- Forms the front or rear edge of a square tray that keeps a pallet on a cart.
- Datum: the tray's centre line, x across; heights from the top of the cart's two side rails.
- The pallet is 1,100 mm square and sits 30 mm over the rails. It needs 10 mm of play on every side.
- The edge is welded on the side rails, which are 50 mm wide and centred at x ±390.
- At both corners it meets a side tube, 50 mm square with 2 mm walls. Each side tube has its own drain hole.
- Load: in a buffer stop the pallet leans on this edge with up to 9.5 kN, spread over its width.
- Outdoors. Six a year.

The edge must stand higher than the seat to catch the pallet. A 50 mm square tube on the rails rises 20 mm over it.

In a buffer stop, 9.5 kN over 1,100 mm is 8.6 N/mm. Between rails 780 mm apart, with 160 mm of pallet beyond each, this bends the tube with about 0.55 kN m. With 2 mm walls that is about 95 MPa, less than half the yield of 304 stainless, so this bending asks for no thicker wall.

Both ends are sawn at 45°. The inner side is then 1,120 mm long, which gives the pallet its 10 mm on each side, and the outer side is 1,220 mm. Mitred corners leave no open tube ends to collect dirt.

The mitres also open this tube into its neighbours, so it drains and vents through their holes and needs none of its own.

CAD program (FreeCAD, mm):

```python
"""Tray end."""

from math import radians, tan

import FreeCAD as App
import Part
from FreeCAD import Vector

TUBE = 50
TRAY_WALL, TRAY_R = 2, 3
TRAY_IN = 1120


def rounded_bar(w, h, r, length):
    """A solid bar along x with rounded long edges, centred on the origin."""
    bar = Part.makeBox(length, w, h, Vector(-length / 2, -w / 2, -h / 2))
    return bar.makeFillet(r, [e for e in bar.Edges if e.BoundBox.XLength > length / 2])


def tube(w, h, wall, r, length):
    """A tube along x."""
    outer = rounded_bar(w, h, r, length)
    inner = rounded_bar(w - 2 * wall, h - 2 * wall, r - wall, length)
    return outer.cut(inner)


TRAY = (TUBE, TUBE, TRAY_WALL, TRAY_R)


def mitred_tube(sizes, length, start, end):
    """A tube whose ends are cut at these angles from square."""
    h = sizes[0]
    a, b = h * tan(radians(start)), h * tan(radians(end))
    points = [(-length / 2 - a, -h), (length / 2 - b, -h), (length / 2 + b, h), (-length / 2 + a, h)]
    outline = Part.makePolygon([Vector(x, y, -h) for x, y in points + points[:1]])
    mitres = Part.Face(outline).extrude(Vector(0, 0, 2 * h))
    return tube(*sizes, length + 2 * h).common(mitres)


TRAY_L, TRAY_MITRES = TRAY_IN + TUBE, (45, -45)


def make_tray_end():
    """Its +y faces the pallet and z points up; the origin is the tube's middle, 25 over the rails' top."""
    return mitred_tube(TRAY, TRAY_L, *TRAY_MITRES)


result = make_tray_end()
Part.show(result)
```
